This ring is the outer wall on which a rolling diaphragm rolls in an air mount. It also clamps the diaphragm, and the table's load lands on it when the air is off. Datum: the flat deck it is screwed to, 80 mm across.

- The bead hangs from a 0.4 mm web: 60 mm mean diameter, 2.2 wide, 2.5 mm high. A land on the deck, 57 mm across and 1.6 mm high, stands inside it.
- The diaphragm is made for a 54 mm bore where it enters. Its fold has a mean diameter of 47 mm, stands 3 mm high and leaves the wall between 4 and 10 mm above the datum.
- The fold moves half as far as the piston, whose wall widens upward by 5 degrees a side. Per millimetre that the piston sinks, the effective area must grow by at least 6 mm², to hold tall loads upright.
- A 60 mm disc lands 13 mm above the datum with 540 N, up to 3 mm off centre. A cone under it, 52.4 mm at its widest, finds the middle.
- Six M4 cap screws on a 70 mm circle.
- 600 a year.

The bore does the main work. It narrows upward by 5 degrees a side, from 54 to 52.1 mm. When the piston sinks 1 mm the fold drops 0.5 mm, and both walls there are 0.0875 mm larger in diameter: π / 2 x 47 x 0.0875 = 6.5 mm² more area. A straight bore would give half of that. With equal tapers the fold also keeps its width over the whole stroke.

The ring is turned from aluminium 6061-T6. Its 13 mm height meets the disc and reaches past the highest point where the fold leaves the wall. The lower edge of the bore is rounded to 1 mm, because the fabric bends around it.

A recess 63 mm across and 2 mm deep squeezes the bead by a fifth, until metal meets metal on the deck.

The screw heads sit in 4.4 mm deep counterbores, 0.4 mm below the face. Standing proud, they would catch a disc that lands off centre. A 0.5 mm chamfer at the top of the bore leads the cone in.

The model, in build123d:

```python
"""Clamp ring."""

from math import radians, tan
from build123d import *

BREAK = 0.5
MOUNT_D = 80
MOUNT_PCD = 70
MOUNT_SCREWS = 6
MOUNT_HOLE = 4.5
SINK_D = 7.5
SINK_H = 4.4
RING_H, RING_BORE, ROLL_R = 11, 54, 1
TAPER = tan(radians(5))  # of piston and clamp ring: a sinking corner gains area, which keeps a tall load upright
OUTER_BEAD_D = 60
BED_W, BED_H = 3, 2  # each bead is squeezed by a fifth, in a bed that closes metal to metal
RING_T = BED_H + RING_H
RING_TOP_BORE = RING_BORE - 2 * RING_H * TAPER
UP = (Align.CENTER, Align.CENTER, Align.MIN)


def boss(d, z0, z1, mode=Mode.ADD):
    """A cylinder on the z axis of the current places, between two heights."""
    with Locations((0, 0, min(z0, z1))):
        Cylinder(d / 2, abs(z1 - z0), align=UP, mode=mode)


def bore(d, z0, z1):
    boss(d, z0, z1, Mode.SUBTRACT)


def rim(part, d, z):
    """The round edge of that diameter and height about the z axis."""
    return part.edges().filter_by(GeomType.CIRCLE).filter_by(lambda e: abs(2 * e.radius - d) + abs(e.arc_center - Vector(0, 0, z)) < 0.01)


with BuildPart() as ring:
    boss(MOUNT_D, 0, RING_T)
    bore(OUTER_BEAD_D + BED_W, 0, BED_H)
    with Locations((0, 0, BED_H)):
        Cone(RING_BORE / 2, RING_TOP_BORE / 2, RING_H, align=UP, mode=Mode.SUBTRACT)
    fillet(rim(ring, RING_BORE, BED_H), ROLL_R)
    chamfer(rim(ring, RING_TOP_BORE, RING_T) + rim(ring, MOUNT_D, RING_T), BREAK)
    with Locations((0, 0, RING_T)), PolarLocations(MOUNT_PCD / 2, MOUNT_SCREWS):
        CounterBoreHole(MOUNT_HOLE / 2, SINK_D / 2, SINK_H)

result = ring.part
```
